- Sits between a vacuum hand valve and the top of a boom, and holds the two hoses that come up to the valve.
- Datum: midway between the valve's two fixing screws, x forward, y across.
- Boom: flat top 90 wide, with M5 threads at y ±24.
- Valve: its base runs from x −18 to 112, up to 80 wide, and is held by M5 screws through its body.
- Hoses: 8 in diameter, rising beside the boom, whose sides are at y ±45. Each ends in a G1/4 bulkhead elbow at x −36, y ±60.
- Load: hand force on the valve, and the pull of hoses that flex as the boom lifts.
- Outdoors. 150 a year.

The hoses flex with every lift, and without a fixed point that pull would reach the valve's own ports. So one plate carries both: the valve sits on it, and the elbows are anchored in it beside the boom.

It is T-shaped, cut from 4 mm S235 and zinc-plated. The stem is 80 mm wide and lies under the whole valve base, ending 2 mm past its front. The crossbar is 148 mm wide and 28 mm long, and reaches out over both sides of the boom so that the hoses can come straight up.

The elbows screw into G1/4 threads, 14 mm from the plate's edges. In 4 mm the thread gets three turns, which is enough to hold an elbow, because the air passes through the fitting and the plate seals nothing. Two 5.5 mm holes let the valve's long screws pass into the boom, so the plate needs no screws of its own.

CAD program (FreeCAD, mm):

```python
"""Valve plate. The origin lies 82 ahead of the brief's datum, on the plate's underside."""

import FreeCAD as App
import Part
from FreeCAD import Vector

VALVE_PLATE_T, VALVE_SCREWS, TAIL_ELBOWS = 4, (-82, 24), (-118, 60)
G14 = 13.16
CLEAR = {3: 3.4, 4: 4.5, 5: 5.5, 6: 6.6, 8: 9, 10: 11, 12: 13}
SIDES = (-1, 1)  # right, left


def mirrored(half):
    """The corners of a shape that is symmetric about its x axis."""
    return half + [(c[0], -c[1]) for c in reversed(half)]


def holes(d, *places):
    return [Part.makeCylinder(d / 2, VALVE_PLATE_T + 2, Vector(px, py, -1)) for px, py in places]


u, y = TAIL_ELBOWS
corners = mirrored([(u - 14, y + 14), (u + 14, y + 14), (u + 14, 40), (32, 40)])
points = [Vector(cx, cy, 0) for cx, cy in corners]
plate = Part.Face(Part.makePolygon(points + points[:1])).extrude(Vector(0, 0, VALVE_PLATE_T))

upright = [e for e in plate.Edges if abs(e.CenterOfMass.z - VALVE_PLATE_T / 2) < 1e-6]
plate = plate.makeFillet(5, upright)

plate = plate.cut(
    holes(G14, *[(u, s * y) for s in SIDES])
    + holes(CLEAR[5], *[(VALVE_SCREWS[0], s * VALVE_SCREWS[1]) for s in SIDES])
)

result = plate
Part.show(result)
```
